- First link of a robot hand's digit: housing for its motor and arm for its tip. Datum: the knuckle's axis; y to the back, z to the tip, in mm.
- At the root a metal bracket offers a face at z 3.5, two M1.6 threads at x ±3.85, y 3.1, and a collar 11.5 across round y 15, up to z 12.
- The motor, 10 across on the same centre, ends at z 40.1 with its tags. Two thin leads return past it.
- Two 1.6 cords run side by side on the palm side, under a roller on a 1.5 pin at y 7.1, z 36.2.
- At the knuckle the cords wind on a lobe of 7.5 radius about the axis. It is part of a fixed wheel, 4 wide at x 0, and reaches into the root between the two screws when the digit is open.
- The tip turns on a 2 mm pin at y 14, z 44.5, from 10 to 108°. Its fork is 12.8 wide inside at the pin and narrows to 11.6 at 6.8 beyond it, with a 4.4 hub in the middle.
- A spring hooks on a 1 mm pin at y 17.1, z 48.8.
- On the thumb a 2.5 pin at y 13, z 48.7 locks the joint.
- 19.6 N at the thumb's pad: 1.3 N m at the root.
- 1,600 a year.

The link is a tube round a motor, wanted 1,600 times a year, so I mould it in PA6 with one long core from the root. The bore is 10.3 mm at its far end and widens by 0.6 degrees of draft. A channel on its palm side, drawn with it, takes cords and leads.

The flanks are about 1.4 mm thick behind the collar and 1.1 mm near the joint. The bending moment is greatest at the root, so there the bore widens to a socket over the metal collar, which centres the tube. Two ears 2.7 mm thick take the M1.6 screws.

The far end is a tongue of 6.8 mm radius, inside the tip's fork. A 4.7 mm slot splits it for the hub. A raised band across the palm side gives the roller's pin something to sit in.

All cross holes are drilled in a jig, and those for the tip's pin and the lock pin are reamed. Finger and thumb use the same moulding, so every one has the lock pin's hole.

CAD program (build123d, mm):

```python
"""Phalanx."""

import math
from bisect import bisect
from functools import cache
from itertools import accumulate
from build123d import *

WHEEL_W = 4
MOTOR_Y = 15
LUG_R = 3.5
COLLAR_D = 11.5
COLLAR_TOP = 12
PIN_D, ROLLER_PIN_D, PIVOT_D, PIVOT_PLAY = 1, 1.5, 2, 0.1
ROOT_SCREW = (3.85, 3.1)
LEAD_IN = 0.3
DRAFT = 0.6
JOINT_Y, PHALANX_L = 14, 44.5
ROOT_ROWS = [(LUG_R, 7.7, 5, 22.6, (2.3, 4)), (6, 7.6, 5, 22.5, (2.3, 4)), (10, 7.2, 5.8, 22.2, (2.3, 3.3)), (15, 6.8, 5.9, 21.9, (2.2, 3))]
BACK_NOTCH = [(23.5, 6.2), (21.7, 8.4), (21.7, 9.6), (23.5, 9.8)]
NECK_ROWS = [(-7, 6.3, 6.2, 21.4, (2.2, 3)), (0, 6.1, 6.5, 21.2, (2.2, 3)), (3, 5.9, 6.6, 21.2, (2.4, 3)), (7.5, 5.1, 6.6, 21.2, (2.6, 3))]  # z from the middle joint
EAR_W, EAR_FRONT, EAR_TOP, EAR_R = 14, 1.4, 6.2, 2
TONGUE_R, HUB_SLOT_W = 6.8, 4.7
BORE_D, BORE_END = 10.3, -4
CHANNEL = [(-2, 7.4), (2.1, 7.4), (4.5, 9.3), (4.5, 13.2), (-2, 13.2)]  # for the cord and the motor leads
WIRE_MOUTH = [(1, 5.7), (4.6, 5.9), (6.4, 7.6), (6.6, 10.5), (4, 13), (1, 13)]
LOBE_ROOM = [(0, 2), (0, 7.2), (6.1, 7.2, 0.6), (7, 9.2, 5), (7.15, 10.9), (9, 10.9), (9, 2)]  # rounded where the cord enters; open between the screws
HUB_SLOT = [(3, -10.2), (10.6, -9.9), (10.6, -4.3), (18.2, -4.15), (18.2, 1), (23, 1.1), (23, 9), (3, 9)]
PIN_NOTCH = (8.2, -5.6)
ROLLER = (7.1, -8.3)
BUMP_R = 2.2
BUMP_W = 8.6
SPRING_PIN, LOCK_PIN, LOCK_PIN_D = (3.1, 4.3), (-1, 4.2), 2.5  # from the middle joint
FORK_W = 16
X, Y, Z = Vector(1, 0, 0), Vector(0, 1, 0), Vector(0, 0, 1)
UP = (Align.CENTER, Align.CENTER, Align.MIN)
SIDE = Plane.YZ
ALONG = Plane((0, 0, 0), x_dir=Z, z_dir=Y)


def outline(points):
    """A face through (u, v) or (u, v, corner radius)."""
    if sum(a[0] * b[1] - a[1] * b[0] for a, b in zip(points, [*points[1:], points[0]])) < 0:
        points = points[::-1]
    with BuildSketch() as sketch:
        Polygon(*[p[:2] for p in points], align=None)
        for u, v, r in (p for p in points if len(p) == 3):
            fillet(sketch.vertices().sort_by_distance((u, v, 0))[0], r)
    return sketch.sketch


def slab(plane, face, depth, both=False):
    with BuildPart() as part:
        with BuildSketch(plane):
            add(face)
        extrude(amount=depth / 2 if both else depth, both=both, dir=plane.z_dir)
    return part.part


def spun(points):
    """A body of revolution about z through (radius, z)."""
    with BuildPart() as part:
        with BuildSketch(Plane.XZ):
            add(outline(points))
        revolve(axis=Axis.Z)
    return part.part


def tapered(sections):
    """A ruled body through (z, outline)."""
    return Solid.make_loft([Wire.make_polygon([(u, v, z) for u, v in points]) for z, points in sections], ruled=True)


def core(rows):
    return tapered([(z, [(-w, y0), (w, y0), (w, y1), (-w, y1)]) for z, w, y0, y1 in rows])


def hole(at, along, d, depth, **more):
    """A drilled hole, depth to its shoulder; more: tap, tap_depth, countersink, ream, flat."""
    return dict(at=Vector(at), along=Vector(along).normalized(), d=d, depth=depth, **more)


def reamed(at, along, size, depth):
    return hole(at, along, round(size - 0.15, 1), depth, ream=size)


def drilled(holes):
    """What these holes take away."""
    cuts = []
    for h in holes:
        r, depth = h.get("ream", h["d"]) / 2, h["depth"]
        wall = [(r, depth), (0, depth + (0 if h.get("flat") else 0.6 * r))]
        if "tap" in h:
            wall = [(h["tap"] / 2, h["tap_depth"]), (r, h["tap_depth"]), *wall]
        mouth, sink = wall[0][0], h.get("countersink", 0) / 2
        top = [(0, -1), (sink, -1), (sink, 0), (mouth, sink - mouth)] if sink else [(0, 0), (mouth, 0)]
        cuts.append(Plane(h["at"], z_dir=h["along"]) * spun(top + wall))
    return cuts


def section(x, y0, y1, z0, z1, n, mid, slope):
    """The outline across X at x, widest at height mid. n: 2 an ellipse, 6 nearly square, above and below."""
    y, half, edges = (y0 + y1) / 2, (y1 - y0) / 2, []
    for high, power in zip((z1 - mid, z0 - mid), n):
        lean = slope * abs(high)
        turns = [k * math.pi / 400 for k in range(401)]
        rise = [abs(math.sin(t)) ** (2 / power) if 0 < k < 400 else 0 for k, t in enumerate(turns)]
        fine = [Vector(x, y + (half - lean * r) * math.copysign(abs(math.cos(t)) ** (2 / power), math.cos(t)), mid + high * r) for t, r in zip(turns, rise)]
        run = [0, *accumulate((b - a).length for a, b in zip(fine, fine[1:]))]
        spots = [(bisect(run, s := run[-1] * k / 12) - 1, s) for k in range(1, 12)]
        points = [fine[0], *(fine[i] + (fine[i + 1] - fine[i]) * ((s - run[i]) / (run[i + 1] - run[i])) for i, s in spots), fine[-1]]
        ways = [Vector(0, -lean, way * high).normalized() * (run[-1] / 12) for way in (1, -1)]
        edges.append(Edge.make_spline(points, ways, parameters=list(range(13)), scale=False))
    return edges, Edge.make_line((x, y0, mid), (x, y1, mid))


def even(rows, count=32):
    """Rows at even steps, on curves that pass through the given ones and never overshoot them."""
    flat = [(*r[:5], *r[5], r[6]) for r in rows]
    steps = [math.hypot(b[0] - a[0], max(abs(v - u) for u, v in zip(a[1:5], b[1:5]))) for a, b in zip(flat, flat[1:])]
    rates = [[(v - u) / h for u, v in zip(a, b)] for a, b, h in zip(flat, flat[1:], steps)]
    slopes = [rates[0], *([2 * p * q / (p + q) if p * q > 0 else 0 for p, q in zip(a, b)] for a, b in zip(rates, rates[1:])), rates[-1]]
    out = []
    for i in range(count):
        s, k = i * sum(steps) / (count - 1), 0
        while k < len(steps) - 1 and s > steps[k]:
            s, k = s - steps[k], k + 1
        t, h = s / steps[k], steps[k]
        r = [(1 + 2 * t) * (1 - t) ** 2 * a + t * (1 - t) ** 2 * h * p + t * t * (3 - 2 * t) * b + t * t * (t - 1) * h * q for a, b, p, q in zip(flat[k], flat[k + 1], slopes[k], slopes[k + 1])]
        out.append((*r[:5], (r[5], r[6]), r[7]))
    return out


def body(rows, side=0, draft=0):
    """A smooth solid along z through rows (z, x0, x1, y0, y1, fullness, widest y); side 1 or -1: its back or palm half."""
    wires = []
    for row in even(rows):
        halves, chord = section(*row, math.tan(math.radians(draft)))
        wires.append(ALONG * Wire([halves[side < 0], chord] if side else halves))
    return Solid.make_loft(wires)


def cross_holes(y, z, d, half=FORK_W / 2):
    """A fine hole across a fork, drilled from both sides."""
    return [hole((way * half, y, z), -way * X, d, half - 1.5) for way in (1, -1)]


def phalanx_holes(length):
    return [reamed((FORK_W / 2, JOINT_Y, length), -X, PIVOT_D + PIVOT_PLAY, FORK_W), reamed((FORK_W / 2, JOINT_Y + LOCK_PIN[0], length + LOCK_PIN[1]), -X, LOCK_PIN_D, FORK_W),
            *cross_holes(JOINT_Y + SPRING_PIN[0], length + SPRING_PIN[1], PIN_D, 6), *cross_holes(ROLLER[0], length + ROLLER[1], ROLLER_PIN_D, 5),
            *[hole((way * ROOT_SCREW[0], ROOT_SCREW[1], LUG_R), Z, 1.7, EAR_TOP - LUG_R + 0.2) for way in (1, -1)]]


@cache
def phalanx_room(length):
    """Motor bore with the collar's socket, the channel for cord and leads, and their mouths at the root."""
    end, start = length + BORE_END, LUG_R - 1.5
    socket, slope = COLLAR_TOP + LEAD_IN - start, math.tan(math.radians(DRAFT))
    grow = (end - start) * slope
    wide = [(u + math.copysign(grow, u), v + math.copysign(grow, v - 10)) for u, v in CHANNEL]
    with BuildPart() as room:
        with Locations((0, MOTOR_Y, start)):
            Cone(BORE_D / 2 + grow, BORE_D / 2, end - start, align=UP)
            Cone(COLLAR_D / 2 + socket * slope, COLLAR_D / 2, socket, align=UP)
        add(tapered([(start, wide), (end, CHANNEL)]))
        add(tapered([(z, [(2.5 + (u - 2.5) * f, 10.5 + (v - 10.5) * f) for u, v in WIRE_MOUTH]) for z, f in ((start, 1.02), (5.5, 0.94), (12, 0.35))]))
        add(slab(SIDE, outline(LOBE_ROOM), 2 * WHEEL_W, both=True) & core([(start, 2.2, -1, 12), (11, 2.1, -1, 12)]))
    return room.part


def hub_slot(length):
    slope = math.tan(math.radians(DRAFT))
    flanks = [(way * (HUB_SLOT_W / 2 + (JOINT_Y - y) * slope), y) for way, y in ((-1, 0), (1, 0), (1, 24), (-1, 24))]
    return Pos(0, 0, length) * (slab(SIDE, outline(HUB_SLOT), FORK_W, both=True) & slab(Plane.XY, outline(flanks), 30, both=True))


@cache
def phalanx_skin(length):
    rows = ROOT_ROWS + [(length + z, *rest) for z, *rest in NECK_ROWS]
    notch_y, notch_z = PIN_NOTCH
    with BuildPart() as skin:
        add(body([(z, -w, w, y0, y1, n, JOINT_Y) for z, w, y0, y1, n in rows], draft=1.5))
        with BuildSketch(Plane.XY.offset(LUG_R)):
            add(outline([(-EAR_W / 2 + 0.3, EAR_FRONT, EAR_R), (EAR_W / 2 - 0.3, EAR_FRONT, EAR_R), (EAR_W / 2, 10), (-EAR_W / 2, 10)]))
        extrude(amount=EAR_TOP - LUG_R)
        with Locations((0, ROLLER[0], length + ROLLER[1])):
            Cylinder(BUMP_R, BUMP_W, rotation=(0, 90, 0))
        with BuildSketch(SIDE.shift_origin((0, 0, length))):
            add(outline([(0, notch_z - 0.3), (notch_y, notch_z), (notch_y, 0.1), (24, -0.2), (24, 10), (0, 10)]))
            with Locations((JOINT_Y, 0)):
                Circle(TONGUE_R, mode=Mode.SUBTRACT)
        with BuildSketch(SIDE):
            add(outline(BACK_NOTCH))
        extrude(amount=FORK_W, both=True, mode=Mode.SUBTRACT)
    return skin.part


def phalanx_moulding(length):
    with BuildPart() as tube:
        add(phalanx_skin(length))
        add(phalanx_room(length), mode=Mode.SUBTRACT)
        add(hub_slot(length), mode=Mode.SUBTRACT)
    return tube.part


moulding = phalanx_moulding(PHALANX_L)
holes = phalanx_holes(PHALANX_L)

with BuildPart() as part:
    add(moulding)
    add(drilled(holes), mode=Mode.SUBTRACT)

result = part.part
```
